Design the part that brings the light of downward-facing lamps to a robot's two eyes, evenly and without one eye lighting the other. Datum: midway between the eyes, on the back of the face wall.

- Face wall: ABS, 1.4 mm thick, with two windows 12.4 mm square, corner radius 1 mm, 11.6 mm to each side.
- In each window lies a loose milky film, 12.1 mm square and 0.5 mm thick, at the front. This part keeps it there.
- The pattern to be lit is 9.2 mm square in each eye.
- The circuit board's underside is 4.8 mm up; its front edge is 1.5 mm behind the wall. The lamps hang there, 4.1 mm behind the wall.
- Two wires, 0.7 mm thick, cross 5.6 mm below the datum, 4 and 5 mm behind the wall.
- It is glued in from behind. 50,000 a year.

White ABS reflects well, glues to an ABS wall and moulds easily in this shape.

Each eye gets its own hood, 12.1 mm square outside with 1.2 mm walls, so the opening is 9.7 mm and covers the whole pattern. The hood's nose enters the window by 0.9 mm, which leaves 0.5 mm for the film and shuts it in.

Behind the wall the top of each hood is cut away, 0.3 mm or more under the board, so the lamps shine straight in. The floor rises to the rear at about 47° and turns their light forward. The underside follows the same slope, which keeps that wall at 1.3 mm and leaves the wires free below.

The chambers narrow towards the rear, so one mould half forms them from the front without slides. A 1.4 mm bridge joins the hoods. It bears on the back of the wall, sets the depth and offers an area for glue.

The model, in build123d:

```python
"""Light baffle. The origin is the head's centre, with Z up and Y to the rear; the brief's datum lies at (0, -17.9, 4.7)."""

from build123d import *

HEAD = (30, 24, 23.5)  # half width, crown, chin
FRONT = 21
RIB_DRAFT = 0.6
PLAY, SLIP, ROOM = 0.1, 0.15, 0.3  # a side: where a piece is located, where it slides in, where it only passes
FACE_T = 1.45
MASK_T = 0.2
DIFFUSER_T = 0.5
FLOOR_T = 1.4
LEDGE_Y = -FRONT + FACE_T
FLOOR_Y = LEDGE_Y + MASK_T + PLAY / 2
FLOOR_BACK_Y = FLOOR_Y + FLOOR_T
EYE_X = 11.6
EYE_Z = 4.7
WINDOW = 12.4
WINDOW_R = 1
HOOD_WALL = 1.2
HOOD_DEPTH = 7.3
HOOD_RISE = 7.3
BOARD_T = 1
BOARD_TOP_Z = 10.5
BOARD_FRONT_Y = -16.4
BOARD_Z = BOARD_TOP_Z - BOARD_T  # the face that carries the parts looks down


def across(y, looks=-1):
    """The upright plane at y, looking forward (-1) or back (1)."""
    return Plane((0, y, 0), x_dir=(-looks, 0, 0), z_dir=(0, looks, 0))


def pair(x, z):
    return [(-x, z), (x, z)]


HOOD_W = WINDOW - 2 * SLIP
HOOD_NOSE_Y, HOOD_REAR_Y, HOOD_SILL_Z = FLOOR_Y + DIFFUSER_T, FLOOR_BACK_Y + HOOD_DEPTH, EYE_Z - HOOD_W / 2 + HOOD_WALL


def lamp_chambers():
    """The rooms behind the eyes, with floors that slope up to the lamps."""
    with BuildPart() as chambers:
        with BuildSketch(across(HOOD_NOSE_Y, 1)):
            with Locations(pair(EYE_X, EYE_Z)):
                RectangleRounded(HOOD_W - 2 * HOOD_WALL, HOOD_W - 2 * HOOD_WALL, 0.4)
        extrude(amount=HOOD_REAR_Y - HOOD_NOSE_Y, taper=RIB_DRAFT)
        with BuildSketch(Plane.YZ):
            Polygon((FLOOR_BACK_Y, HOOD_SILL_Z), (HOOD_REAR_Y, HOOD_SILL_Z), (HOOD_REAR_Y, HOOD_SILL_Z + HOOD_RISE), (HOOD_REAR_Y - 0.6, HOOD_SILL_Z + HOOD_RISE), align=None)
        extrude(amount=HEAD[0], both=True, mode=Mode.SUBTRACT)
    return chambers.part


chambers, under = lamp_chambers(), HOOD_SILL_Z - HOOD_WALL - PLAY
with BuildPart() as baffle:
    with BuildSketch(across(FLOOR_BACK_Y, 1)) as hoods:
        with Locations(pair(EYE_X, EYE_Z)):
            RectangleRounded(HOOD_W, HOOD_W, WINDOW_R)
    extrude(amount=HOOD_DEPTH, taper=RIB_DRAFT)
    extrude(hoods.sketch, HOOD_NOSE_Y - FLOOR_BACK_Y)
    chamfer(baffle.edges().group_by(Axis.Y)[0], 0.2)
    with BuildSketch(across(FLOOR_BACK_Y, 1)):  # the bridge bears on the shell
        with Locations((0, EYE_Z + 1)):
            Rectangle(2 * EYE_X, WINDOW / 2)
    extrude(amount=HOOD_WALL + 0.2)
    add(chambers, mode=Mode.SUBTRACT)
    with BuildSketch(Plane.YZ):  # the underside follows the slope; the step on top clears the board
        Polygon((FLOOR_BACK_Y + 0.6, under), (HOOD_REAR_Y, under), (HOOD_REAR_Y, under + HOOD_RISE), align=None)
        Polygon((BOARD_FRONT_Y - ROOM, BOARD_Z - ROOM), (HOOD_REAR_Y, BOARD_Z - 0.5), (HOOD_REAR_Y, EYE_Z + WINDOW), (BOARD_FRONT_Y - ROOM, EYE_Z + WINDOW), align=None)
    extrude(amount=HEAD[0], both=True, mode=Mode.SUBTRACT)

result = baffle.part
```
